A sieve drum turns on a shaft that falls 5 degrees to the rear. We need the support for its front end, which also holds the front end of a long cleaning brush.

Datum is the centre of the drum's mouth.
- Bearing boss: sits on a face square to the shaft, 12 mm ahead of the mouth; four M3 screws on a 28 mm circle, and an 18 mm hole for the shaft.
- Brush: one M4 screw, 112 mm to the right of the shaft.
- Frame: a 20 mm slotted bar runs across, its middle 45 mm ahead and its underside 61 mm below. M5 slot nuts.
- A conveyor stands on the bar and ahead of it, and stays in place when the sieve is taken out. Its spout slopes down over the bearing boss into the drum's mouth; 8 mm ahead of the mouth, its underside is 26.5 mm above the shaft's axis.
- Loads: 40 N on the bearing, 30 N up or down at the brush.
- Dust. Two a year.

The conveyor blocks the front and its spout the way up, so the bracket must let go downward and rearward. The top of the web clears the spout by just under 3 mm. I hang its foot under the bar, on two M5 screws 28 mm apart that are undone from below.

Foot, tilted web and brush arm point in three directions. Sintering them as one PA12 piece avoids an angled joint and builds the 5 degrees in.

The web is 4 mm thick. It widens from a 46 mm disc behind the bearing boss to 48 mm at the foot. Two ribs just behind the bar tie it to the 6 mm foot, because the bearing's load acts about 30 mm behind the screws.

The brush arm tapers from 32 to 18 mm. 30 N at 112 mm bend its root with 3.4 N m, about 5 MPa, which is little for PA12. The M3 holes are countersunk on the drum's side, so no heads stand toward it.

The model, in build123d:

```python
"""Front sieve bracket.

The origin is the rover's, with x to the rear, y to the right and z up; the centre of the drum's mouth is at x = -45, y = 0, z = 476.
"""

import math
from collections import namedtuple
from functools import cache
from build123d import *

CUT = Mode.SUBTRACT
X = Vector(1, 0, 0)
Z = Vector(0, 0, 1)


def frame(origin, z, x=None):
    return Location(Plane(origin=origin, x_dir=x, z_dir=z))


def polar(r, angle, about=(0, 0)):
    return (about[0] + r * math.cos(math.radians(angle)), about[1] + r * math.sin(math.radians(angle)))


def ring_of(r, count, start=0, about=(0, 0)):
    return [polar(r, start + k * 360 / count, about) for k in range(count)]


def grid(xs, ys):
    return [(x, y) for x in xs for y in ys]


def both(size):
    return (-size, size)


def on_face(points, z, way=1):
    """Places on the face at height z, which looks up (1) or down (-1)."""
    return [frame((x, y, z), Z * way, X) for x, y in points]


Bore = namedtuple("Bore", "kind d depth places blind head sunk", defaults=(False, 0, 0))
PITCH = {3: 0.5, 4: 0.7, 5: 0.8, 6: 1, 8: 1.25}
CLEAR = {3: 3.4, 4: 4.5, 5: 5.5, 6: 6.6, 8: 9}  # ISO 273 medium
SUNK_HEAD = {3: 6.72, 4: 8.96, 5: 11.2}  # ISO 10642
BAR = 20
HALF = BAR / 2
MID_X = -90
MID_BAR_Z = 425
SMALL_MOTOR = dict(d=36, length=90, boss=22, boss_h=2.5, shaft=8, reach=26, bolts=ring_of(14, 4, 45), thread=3, deep=7)
CHEEK_IN = 30
CHEEK_OUT = 34
SHAFT_HOLE = 18
SIEVE_MOUTH = (-45, 476)
SIEVE_DIP = 5
SIEVE_WEBS = (-12, 520)
WEB_T = 4
BRUSH_AT = (0, -112)
SIEVE_FEET_Y = (both(14), both(34))


def prism(outline, z0, z1, mode=Mode.ADD, r=0, plane=Plane.XY):
    with BuildSketch(plane.offset(z0)) as sketch:
        Polygon(*outline, align=None)
        if r:
            fillet(sketch.vertices(), r)
    extrude(sketch.sketch, amount=z1 - z0, dir=plane.z_dir, mode=mode)


def block(x0, x1, y0, y1, z0, z1, mode=Mode.ADD, r=0, plane=Plane.XY):
    prism([(x0, y0), (x1, y0), (x1, y1), (x0, y1)], z0, z1, mode, r, plane)


def discs(d, z0, z1, at=((0, 0),), mode=Mode.ADD, plane=Plane.XY):
    with BuildSketch(plane.offset(z0)) as sketch:
        with Locations(*at):
            Circle(d / 2)
    extrude(sketch.sketch, amount=z1 - z0, dir=plane.z_dir, mode=mode)


def holes(d, z0, z1, at=((0, 0),), plane=Plane.XY):
    discs(d, z0, z1, at, CUT, plane)


def spun(outline, mode=Mode.ADD):
    """Revolves (radius, z) points about z."""
    with BuildSketch(Plane.XZ) as sketch:
        Polygon(*outline, align=None)
    revolve(sketch.sketch, Axis.Z, mode=mode)


def tap_drill(d):
    return round(d - PITCH[d] + 0.01, 1)


def drill_depth(bore):
    """How deep the drill's full diameter goes in a blind hole."""
    return bore.depth + (3 * PITCH[bore.d] if bore.kind == "tap" else 1)


@cache
def bore_tool(kind, d, depth, blind, head, sunk):
    bore, r = Bore(kind, d, depth, ()), d / 2
    mouth = {"sink": [(head / 2, 1), (head / 2, 0), (r, r - head / 2)], "counter": [(head / 2, 1), (head / 2, -sunk), (r, -sunk)]}.get("counter" if sunk else kind, [(r, 0.2)])
    pilot = tap_drill(d) / 2 if kind == "tap" else r - 0.1
    floor = [(pilot, -depth), (pilot, -drill_depth(bore)), (0, -drill_depth(bore) - 0.6 * pilot)] if blind else [(0, -depth)]
    with BuildPart() as tool:
        spun([(0, mouth[0][1]), *mouth, (r, -depth), *floor])
    return tool.part


def drilled(bores):
    for bore in bores:
        with Locations(*bore.places):
            add(bore_tool(bore.kind, bore.d, bore.depth, bore.blind, bore.head, bore.sunk), mode=CUT)


SIEVE = frame((SIEVE_MOUTH[0], 0, SIEVE_MOUTH[1]), (math.cos(math.radians(SIEVE_DIP)), 0, -math.sin(math.radians(SIEVE_DIP))), (math.sin(math.radians(SIEVE_DIP)), 0, math.cos(math.radians(SIEVE_DIP))))
FOOT_PAD = 6


def sieve_web(z0, reach, half):
    """The web that carries a bearing boss and one end of the brush; it reaches up or down to its foot."""
    plane, z = Plane(SIEVE), (z0, z0 + WEB_T)
    prism([(0, -22), (reach, -half), (reach, half), (0, 22)], *z, plane=plane)
    prism([(-16, 0), (-9, BRUSH_AT[1] - 8), (9, BRUSH_AT[1] - 8), (16, 0)], *z, plane=plane)
    discs(46, *z, plane=plane)
    holes(SHAFT_HOLE, *z, plane=plane)
    holes(CLEAR[4], *z, [BRUSH_AT], plane)


def sieve_boss(end):
    """The place of the bearing boss at the front (0) or rear (1) end: z looks away from the drum, and the web lies from CHEEK_IN to CHEEK_OUT."""
    return SIEVE * Pos(0, 0, SIEVE_WEBS[end]) * Rot(180 * (1 - end), 0, 0) * Pos(0, 0, -CHEEK_OUT)


def boss_screws(end):
    drilled([Bore("sink", CLEAR[3], WEB_T, [sieve_boss(end) * p for p in on_face(SMALL_MOTOR["bolts"], CHEEK_IN, -1)], head=SUNK_HEAD[3])])


@cache
def make_front_sieve_bracket():
    """Hangs under the bar, so the sieve comes out with the conveyor in place."""
    z, web = MID_BAR_Z - HALF, SIEVE_MOUTH[0] - 15
    with BuildPart() as bracket:
        block(MID_X - HALF, web, -24, 24, z - FOOT_PAD, z)
        for y in (-24, 20):
            prism([(MID_X + HALF + 1, z - 1), (web, z - 1), (web + 2, z + 30)], y, y + 4, plane=Plane.XZ)
        sieve_web(SIEVE_WEBS[0], -66, 24)
        boss_screws(0)
        holes(CLEAR[5], z - FOOT_PAD, z, grid([MID_X], SIEVE_FEET_Y[0]))
    return bracket.part


result = make_front_sieve_bracket()
```
